A gripper's piston rod carries a 5 mm hardened cross pin. The jaws' side forces try to twist rod and pin about the rod's axis; this part stops that by steadying the pin's lower end.

1. The pin travels 7.9 mm in a straight line, and up to 0.4 mm further at each end. Its lower end should stand 5.9 mm above the housing's underside.
2. Side force on the pin's end: 92 N, square to the travel, at 20 cycles a minute over two shifts.
3. The aluminium housing offers a pocket in its underside, 21.4 along the travel by 28.4 across, corner radius 5.2, 3.2 deep. Above it a round-ended opening, 10.1 x 19.6, with a 0.6 chamfer round its mouth in the pocket's floor, goes on to 11.94 above the underside, where a jaw sweeps past.
4. Two M3 threads lie 9 mm either side of the centre, across the travel.
5. A flat plate seats on the underside, so nothing may stand proud.
6. Quantity: 1,000 a year.

92 N on about 4.9 mm of a 5 mm pin is a line contact of some 530 MPa, repeated millions of times. The housing's aluminium would wear, so the guide is 42CrMo4, milled and then hardened.

The pin runs in a blind slot 5.1 wide. It is 0.8 longer at each end than the stroke needs, so the pin never strikes its ends. The floor lies 5.7 above the outer face and keeps the pin from dropping out.

A 10 mm wide boss fits the housing's opening with 0.1 of play and takes the side force, so the screws only hold the guide in. It is milled in the same holding as the slot, which keeps the two in line. The boss ends 11.4 above the outer face, 0.3 short of the opening's end, so the jaw clears it. The 21 x 28 flange is 3 thick in a 3.2 pocket and so lies 0.2 inside the underside; the screw heads are countersunk into it.

The model, in FreeCAD:

```python
"""Pin guide. x runs along the pin's travel, z up from the outer face, which lies 0.2 above the housing's underside."""

import math
import FreeCAD as App
import Part
from FreeCAD import Vector

INCH = 25.4
LEAD_IN = 0.4  # chamfer at the mouth of a fit
PIVOT_X, PIVOT_Y = 0.3 * INCH, 0.9 * INCH
CAM_X = 7.4
CLOSED, OPEN = -5, 15


def drive_pin_x(swing):
    """Where the drive pin stands on the axis when the jaws have swung so far."""
    turn = math.radians(swing)
    return PIVOT_X + (CAM_X - PIVOT_Y * math.sin(turn)) / math.cos(turn)


STROKE = drive_pin_x(CLOSED) - drive_pin_x(OPEN)
GUIDE_W, GUIDE_FLOOR, GUIDE_OVERRUN = 5.1, 5.7, 0.8  # the slot
GUIDE_RUN = STROKE + 2 * GUIDE_OVERRUN
GUIDE_BOSS_W = 10
GUIDE_H = 11.4
GUIDE_ROOT_R = 0.5
FLANGE_L, FLANGE_W, FLANGE_T, FLANGE_R = 21, 28, 3, 5
GUIDE_SCREW_HEAD_D = 6.72
GUIDE_SCREW_Y = 9
GUIDE_SCREW_CLEAR = 3.4
GUIDE_SCREW_SUNK = 0.1
GUIDE_SCREWS = [(0, side * GUIDE_SCREW_Y) for side in (-1, 1)]


def slot(run, width, z, height):
    """A round-ended bar along x, run between the centres of its ends, standing on z."""
    x, r = run / 2, width / 2
    wire = Part.Wire([
        Part.LineSegment(Vector(-x, -r, z), Vector(x, -r, z)).toShape(),
        Part.Arc(Vector(x, -r, z), Vector(x + r, 0, z), Vector(x, r, z)).toShape(),
        Part.LineSegment(Vector(x, r, z), Vector(-x, r, z)).toShape(),
        Part.Arc(Vector(-x, r, z), Vector(-x - r, 0, z), Vector(-x, -r, z)).toShape(),
    ])
    return Part.Face(wire).extrude(Vector(0, 0, height))


flange = Part.makeBox(FLANGE_L, FLANGE_W, FLANGE_T, Vector(-FLANGE_L / 2, -FLANGE_W / 2, 0))
corners = [e for e in flange.Edges if e.BoundBox.ZLength > FLANGE_T / 2]
flange = flange.makeFillet(FLANGE_R, corners)

guide = flange.fuse(slot(GUIDE_RUN, GUIDE_BOSS_W, 0, GUIDE_H)).removeSplitter()

# the root of the boss, on top of the flange
root = [
    e for e in guide.Edges
    if all(abs(v.Z - FLANGE_T) < 1e-4 and abs(v.Y) < GUIDE_BOSS_W / 2 + 0.1 for v in e.Vertexes)
]
guide = guide.makeFillet(GUIDE_ROOT_R, root)

guide = guide.cut(slot(GUIDE_RUN, GUIDE_W, GUIDE_FLOOR, GUIDE_H))

# both rims of the top face
rims = [e for e in guide.Edges if all(abs(v.Z - GUIDE_H) < 1e-4 for v in e.Vertexes)]
guide = guide.makeChamfer(LEAD_IN, rims)

# screws, countersunk from the outer face
screw_r = GUIDE_SCREW_CLEAR / 2
sink_r = GUIDE_SCREW_HEAD_D / 2 + GUIDE_SCREW_SUNK
for x, y in GUIDE_SCREWS:
    guide = guide.cut(Part.makeCylinder(screw_r, GUIDE_H, Vector(x, y, 0)))
    guide = guide.cut(Part.makeCone(sink_r, screw_r, sink_r - screw_r, Vector(x, y, 0)))

result = guide
Part.show(result)
```
